This shaft joins a gearbox to a drive wheel that can be uncoupled by hand. Positions run outward along the axle from the support arm's inner face.

- Gearbox shaft: 12 diameter, ending at 21, with a 4 mm key whose top is 7.5 from the axis.
- Two bearings, 20 × 42 × 12, fill 12 to 36.
- The wheel hub turns on a 20 mm bush from 49 to 69, followed by 0.2 play, a 1 mm shim and a circlip. Its recess, 26.6 across, begins at 44.5.
- Coupling bar, 40 × 7.95 × 5, lies across the axis. Its inner face moves from 42 (driving) to 39 (free).
- A coil spring, 11 outside, pushes the bar outward from the gearbox shaft's end.
- An M10 × 1.5 screw, worked from the outer end, pushes it back. Its 11.6 collar, 4 long, must keep it captive.
- Torque 23.3 N m; wheel load 520 N at 51.
- 600 a year.

Everything that couples the wheel lies on the axis, so the shaft is hollow and turned from C45.

The 12 bore takes the gearbox shaft to 21. Its keyway is slotted with a single-point tool into a relief groove, 16 across and 3 wide, so the tool has somewhere to run out. Beyond it an 11.8 bore holds spring and screw collar as far as 51. There the M10 thread begins, too small for the 11.6 collar, which keeps the screw captive.

A 26 collar between bearings and hub carries the bar in a window 8 wide and 9 long: 5 for the bar, 3 for its travel and 1 spare. The window is wire-cut, which leaves its corners all but square. Even a 2 mm end mill would leave radii of 1, which stop the bar 0.8 short of 39 and still 0.3 inside the hub, so the wheel would not come free. At peak torque each side of the bar presses with 23.3 / (2 × 0.0084) = 1,390 N on about 40 mm², or 35 MPa.

The bearing seat is 20.01 for a press fit, and the hub journal 19.95 so that the bush turns. Circlip grooves lock both.

The model, in OpenSCAD:

```openscad
// Wheel shaft. Hollow: gearbox shaft, dog spring and release screw lie in its bore, and the dog in a window across its collar. The keyway ends in a relief groove.

$fn = 96;

OUTPUT_D = 12;
OUTPUT_L = 21;
KEY_W = 4;
KEY_TOP = 7.8;
HOUSING_END = 36;
BEARING_BORE = 20;
BEARING_W = 12;
CLIP_GROOVE = 19;  // DIN 471
CLIP_GROOVE_W = 1.3;
SHAFT_START = 4;
SHAFT_COLLAR = 26;
SHAFT_SHOULDER = 49;
SHAFT_END = 73;
KEY_RELIEF = [16, 3];
DOG = [40, 8, 5];
DOG_WINDOW = 9;
RELEASE_THREAD = 10;
RELEASE_PITCH = 1.5;
RELEASE_TURNS = 2;
RELEASE_BORE = 11.8;
RELEASE_COLLAR = 4;
HUB_BUSH_L = 20;
HUB_FLOAT = 0.2;
SHIM_T = 1;
END_CHAMFER = 0.5;
COLLAR_CHAMFER = 0.3;
BEARING_SEAT = HOUSING_END - 2 * BEARING_W;
DOG_TRAVEL = RELEASE_TURNS * RELEASE_PITCH;
DOG_FREE = SHAFT_SHOULDER - DOG_WINDOW - 1;
DOG_AT = DOG_FREE + DOG_TRAVEL;
HUB_END = SHAFT_SHOULDER + HUB_BUSH_L;
DOG_TOP = DOG_AT + DOG[2];
RELEASE_STOP = DOG_TOP + RELEASE_COLLAR;
HUB_CLIP = HUB_END + HUB_FLOAT + SHIM_T;
eps = 0.01;

// A solid of revolution about z, from [diameter, z] round its section.
module turned(corners) {
    rotate_extrude()
        polygon([for (c = corners) [c[0] / 2, c[1]]]);
}

seat = BEARING_BORE + 0.01;
journal = BEARING_BORE - 0.05;
groove = BEARING_SEAT - CLIP_GROOVE_W;
relief = KEY_RELIEF[0];
relief_end = OUTPUT_L + KEY_RELIEF[1];
clip_end = HUB_CLIP + CLIP_GROOVE_W;

difference() {
    turned([
        // outside, from the gearbox end up
        [OUTPUT_D, SHAFT_START],
        [seat - 2 * END_CHAMFER, SHAFT_START],
        [seat, SHAFT_START + END_CHAMFER],
        [seat, groove],
        [CLIP_GROOVE, groove],
        [CLIP_GROOVE, BEARING_SEAT],
        [seat, BEARING_SEAT],
        [seat, HOUSING_END],
        [SHAFT_COLLAR, HOUSING_END],
        [SHAFT_COLLAR, SHAFT_SHOULDER - COLLAR_CHAMFER],
        [SHAFT_COLLAR - 2 * COLLAR_CHAMFER, SHAFT_SHOULDER],
        [journal, SHAFT_SHOULDER],
        [journal, HUB_CLIP],
        [CLIP_GROOVE, HUB_CLIP],
        [CLIP_GROOVE, clip_end],
        [journal, clip_end],
        [journal, SHAFT_END - END_CHAMFER],
        [journal - 2 * END_CHAMFER, SHAFT_END],
        // bore, back down
        [RELEASE_THREAD, SHAFT_END],
        [RELEASE_THREAD, RELEASE_STOP],
        [RELEASE_BORE, RELEASE_STOP],
        [RELEASE_BORE, relief_end],
        [relief, relief_end],
        [relief, OUTPUT_L],
        [OUTPUT_D, OUTPUT_L]
    ]);

    // keyway
    translate([0, -KEY_W / 2, SHAFT_START - eps])
        cube([KEY_TOP, KEY_W, OUTPUT_L - SHAFT_START + 2 * eps]);

    // dog window
    translate([-DOG[0] / 2, -DOG[1] / 2, DOG_FREE])
        cube([DOG[0], DOG[1], DOG_WINDOW]);
}
```
